Design the carrier for a battery's management board and main fuse, fitted from the front. Origin: cabinet centre line, at the height of the power terminals. Left is positive, up is positive, millimetres.

- Cabinet: forward-facing lugs with M4 nuts at (±207, ±30), welded to separate walls.
- Board: 8.5 in front of the carrier, on nine M3 supports at (-56, ±64), (44, ±64), (172, ±64), (-56, 0), (28, 22) and (150, 22). M8 bolts are tightened on it at (28, 0) and (150, 0).
- Fuse: two insulating posts at (-89, 0) and (-150, 0), each with M4 screws 19 above and below.

Room: 446 wide, 81 up, 79 down. Another board fills the upper right corner, outward from -161.5, with its underside at +59.

Load: about 1 kg, with a 15 g shock front to back, so 150 N. Dry, indoors. 2,000 a year.

The carrier spans 414 mm between its lugs and is pushed square to its face by the shock, so stiffness decides the shape. I fold a 12 mm lip along the top and bottom of a 1.52 mm sheet. That raises its second moment of area from 44 to about 1,340 mm⁴, some thirty times. The lips point backward and leave the front free for board and fuse.

The plate is 436 x 150 mm, which leaves 5 mm to each side wall. A notch of 58 x 25 mm in the upper right corner passes 9 mm below the other board and 1.5 mm beside it. It also ends the upper lip 47 mm short of the right-hand screws. About 710 mm⁴ is left there, just over half, but the bending moment is under half of that at mid-span.

Nine 4.2 mm holes take press-in standoffs for the board, two of them close above the M8 terminals, where tightening loads it. Four 5.4 mm holes take press-in nuts for the fuse posts. The four fixing holes are 5 mm for M4, because the lugs sit on separately welded walls.

Galvanised sheet, cut by laser and folded on a brake, needs no coating in a dry cabinet.

CAD program (CadQuery, mm):

```python
"""Electronics plate. Lipped plate between the side walls, notched under the other board; x runs backward from its front face."""

import cadquery as cq

RIGHT, LEFT = -1, 1
SIDES = (RIGHT, LEFT)
THIN = 1.52
BEND = {THIN: 2}
LOOSE = {3: 4, 4: 5}  # where a pattern spans bends, welds or a wide moulding
CLINCH = {3: (4.2, 6.3, 1.5), 4: (5.4, 7.9, 2), 6: (8.7, 11, 4)}  # shank, body, height
CLINCH_HOLE = {d: sizes[0] for d, sizes in CLINCH.items()}
POLE_PITCH = 123
MODULE_Y = 120
POST_Y = MODULE_Y - POLE_PITCH / 2
POST_SCREW_PITCH = 38
FUSE_PITCH = 61
PAD_Y = 150
PLATE_W = 436
PLATE_H = 150
PLATE_LIP = 12
PLATE_NOTCH, PLATE_SCREWS = (58, 25), (414, 60)
RISER_JOG = PAD_Y - FUSE_PITCH - POST_Y
FUSE_Y = (-PAD_Y + FUSE_PITCH, -PAD_Y)
TERMINAL_Y = (POST_Y - RISER_JOG, PAD_Y)  # B-, P-
BMS_HOLES = [(y, z) for y in (-56, 44, 172) for z in (-64, 64)] + [(-56, 0), *((y, 22) for y in TERMINAL_Y)]  # y, height over the power terminals


def holes(spots, d, reach=5):
    """Round hole cutters to both sides of the plate's front face."""
    return cq.Workplane("YZ").pushPoints(spots).circle(d / 2).extrude(reach, both=True)


half, top = PLATE_W / 2, PLATE_H / 2

inside = (
    cq.Workplane("XY")
    .box(PLATE_LIP, PLATE_W, PLATE_H - 2 * THIN, centered=(False, True, True))
    .edges("|Y and <X")
    .fillet(BEND[THIN])
    .translate((THIN, 0, 0))
)
notch = (
    cq.Workplane("XY")
    .box(PLATE_LIP, *PLATE_NOTCH, centered=False)
    .edges("|X and >Y and <Z")
    .fillet(3)
    .translate((0, -half, top - PLATE_NOTCH[1]))
)

plate = (
    cq.Workplane("XY")
    .box(PLATE_LIP, PLATE_W, PLATE_H, centered=(False, True, True))
    .edges("|Y and <X")
    .fillet(BEND[THIN] + THIN)
    .cut(inside)
    .cut(notch)
    .cut(holes([(i * PLATE_SCREWS[0] / 2, j * PLATE_SCREWS[1] / 2) for i in SIDES for j in SIDES], LOOSE[4]))
    .cut(holes(BMS_HOLES, CLINCH_HOLE[3]))
    .cut(holes([(y, i * POST_SCREW_PITCH / 2) for y in FUSE_Y for i in SIDES], CLINCH_HOLE[4]))
)

result = plate
```
